Hikers swap this drone's battery without tools; the part holds a triangular pack of three cells, each 18.5 mm across (67.5 mm long, 155 g), and locks itself into the drone. The bay is 76.2 mm high at its mouth and widens from 39.8 mm at its front wall, the datum, to 40.4 mm at the mouth, 25.5 mm back; its roof, 2 mm thick, has a catching edge 27.3 mm back in a window 11.2 mm wide. Contacts of 15.6 x 6 mm pass forward 13 mm below the top, the hatch has its two top corners cut off by about 6 mm, and a cover 1.8 mm thick closes the back within the body's outer skin, which is round, 30 to 32 mm in radius about an upright axis 8 mm behind the datum. A finger must be able to release it from behind, just under the roof, about 40 mm back. It sees daily use outdoors, and we need 20,000 a year.

A lock that needs no extra piece can be cut from the case itself. Two slits free a tongue in the roof, 12 mm wide, 1.9 mm thick and about 30 mm long, which reaches out to the finger. A 1.2 mm barb on it, 17 mm from the root, snaps behind the roof's edge.

To free the barb takes about 5.5 N at the tip (second moment of area 6.9 mm⁴, modulus 2,300 MPa) and strains the root by 1.0%. PC-ABS bears that often. Snapping in strains the root more, as the roof then presses on the barb itself: 1.5 x 1.9 x 1.2 / 17² = 1.2%, which PC-ABS also bears often. Slits 2 mm shorter would make that 1.5%, about the most that it bears often, and the push about 7 N. Cracks start in sharp corners, so each slit ends in a radius of 0.6 mm. The cover's shelf under the tongue, which shields the cells, has to reach as far forward as the slits: its designer is asked for 2 mm more.

The other walls are 1.2 mm thick, which leaves room for the cells in a case 40.2 mm wide. Its top corners are cut off by 6 mm, so it enters the hatch one way up only, and 1 mm chamfers at the front help it into the bay. A window in the front lets the contacts through.

It is injection moulded, parted at the barb's locking face, so that the barb needs no slide.

The part in build123d (millimetres):

```python
"""Battery case, in its place in the body: y runs rearward from the body's upright axis, z up from its lowest point. The bay's front wall, the brief's datum, lies at y = -8."""

import functools
import math
from build123d import *

EX, EY, EZ = Vector(1, 0, 0), Vector(0, 1, 0), Vector(0, 0, 1)
REAR = 1
SIDES = (-1, 1)
DRAFT = 0.6  # degrees, on moulded walls
LEAN = math.tan(math.radians(DRAFT))
WALL = 1.8
NOSE_R = 30  # radius of the lower body and of the hemisphere that closes it below
FLANK = [(30, 80), (30.8, 106), (32.4, 131), (34.7, 157), (36.6, 174), (37.5, 187), (36.6, 197), (32, 205), (24.5, 210.6), (14, 214.8)]  # radius, height
BAY_FLOOR = -8
CASE_W, CASE_FOOT, CASE_TOP, CASE_WALL, CASE_PARTING = 40.2, 44, 120, 1.2, 19
CASE_KEY, CASE_LEAD_IN = 6, 1
LATCH_W = 12
LATCH_T = 1.9
LATCH_ROOT = 2
SLIT_R = 0.6  # half the width of the slits beside the latch, and the radius they end in
LATCH_BARB = 1.2
LATCH_TIP = 32
CONTACT_W = 15.6
CONTACT_H = 6
STACK_Z = 107


def front_plane(y=0, x=0, z=0):
    """Sketches on it read x and z, and grow toward the front."""
    return Plane(origin=(x, y, z), x_dir=EX, z_dir=-EY)


def outline(plane, points, radius=0.0):
    with BuildSketch(plane) as sketch:
        Polygon(*points, align=None)
        if radius:
            fillet(sketch.vertices(), radius)
    return sketch.sketch


def panel(plane, width, height, radius=0.0):
    with BuildSketch(plane) as sketch:
        RectangleRounded(width, height, radius) if radius else Rectangle(width, height)
    return sketch.sketch


def brick(x0, x1, y0, y1, z0, z1):
    return Solid.make_box(abs(x1 - x0), abs(y1 - y0), abs(z1 - z0), Plane((min(x0, x1), min(y0, y1), min(z0, z1))))


@functools.cache
def skin(inset, side):
    """The body's outer form, shrunk by inset, for the shell on that side."""
    flank = Edge.make_spline([Vector(*row) for row in FLANK], tangents=[EY, Vector(-1, 0.3)])
    steps = [1 - (1 - k / 24) ** 1.5 for k in range(25)]
    points = [flank.position_at(t) + EZ.cross(flank.tangent_at(t)) * inset for t in steps]
    with BuildPart() as body:
        with BuildSketch(Plane(origin=(0, 0, 0), x_dir=EY * -side, z_dir=EX * -side)):
            with BuildLine():
                RadiusArc((0, inset), (NOSE_R - inset, NOSE_R), inset - NOSE_R)
                Line((NOSE_R - inset, NOSE_R), points[0])
                Spline(*points, tangents=(EY, flank.tangent_at(1)))
                Polyline(points[-1], (0, points[-1].Y), (0, inset))
            make_face()
        revolve(axis=Axis.Z)
    return body.part


def battery_outline(y, grown=0.0, roof=0.0):
    """The battery's section, grown all round. Its top corners are cut off, so that it enters the hatch one way up only."""
    x, foot, top, key = CASE_W / 2 + grown, CASE_FOOT - grown, CASE_TOP + grown - roof, CASE_KEY + grown * (2 - math.sqrt(2)) - roof
    return outline(front_plane(y), [(-x, foot), (x, foot), (x, top - key), (x - key, top), (key - x, top), (-x, top - key)], 2 + grown)


PACK_FRONT = BAY_FLOOR + CASE_WALL


def case_room():
    """The roof is thicker than the other walls, as the latch is cut from it."""
    with BuildPart() as room:
        extrude(battery_outline(PACK_FRONT, -CASE_WALL - LEAN * (CASE_PARTING - PACK_FRONT), LATCH_T - CASE_WALL), -45, taper=-DRAFT)
    return room.part


def latch_slits():
    """They free the latch, which reaches out through the cover. Their round ends keep cracks from its root, and they widen toward the rear by their draft."""
    y, end = LATCH_ROOT + SLIT_R, LATCH_TIP + 1
    back = SLIT_R + LEAN * (end - y)
    with BuildPart() as slits:
        for hand in SIDES:
            x = hand * (LATCH_W / 2 + SLIT_R)
            with BuildSketch(Plane.XY.offset(CASE_TOP - 3.2)):
                with BuildLine():
                    ThreePointArc((x - SLIT_R, y), (x, LATCH_ROOT), (x + SLIT_R, y))
                    Polyline((x + SLIT_R, y), (x + back, end), (x - back, end), (x - SLIT_R, y))
                make_face()
            extrude(amount=4.4)
    return slits.part


with BuildPart() as case:
    for length in (CASE_PARTING - BAY_FLOOR, CASE_PARTING - LATCH_TIP):
        extrude(battery_outline(CASE_PARTING), length, taper=DRAFT)
    chamfer(case.faces().sort_by(Axis.Y)[0].edges(), CASE_LEAD_IN)
    add(case_room(), mode=Mode.SUBTRACT)
    add(skin(WALL, REAR) + (skin(0, REAR) & brick(-LATCH_W / 2 - 0.5, LATCH_W / 2 + 0.5, 0, 40, CASE_TOP - 5, CASE_TOP + 5)), mode=Mode.INTERSECT)
    add(latch_slits(), mode=Mode.SUBTRACT)
    barb = [(CASE_PARTING - 3.5, CASE_TOP - 0.3), (CASE_PARTING, CASE_TOP - 0.3), (CASE_PARTING, CASE_TOP + LATCH_BARB), (CASE_PARTING - 0.6, CASE_TOP + LATCH_BARB)]
    extrude(outline(Plane.YZ, barb), LATCH_W / 2 - 1, both=True)
    extrude(panel(front_plane(BAY_FLOOR + 2, 0, STACK_Z), CONTACT_W + 0.4, CONTACT_H + 0.4, 0.5), 3, mode=Mode.SUBTRACT)

result = case.part
```
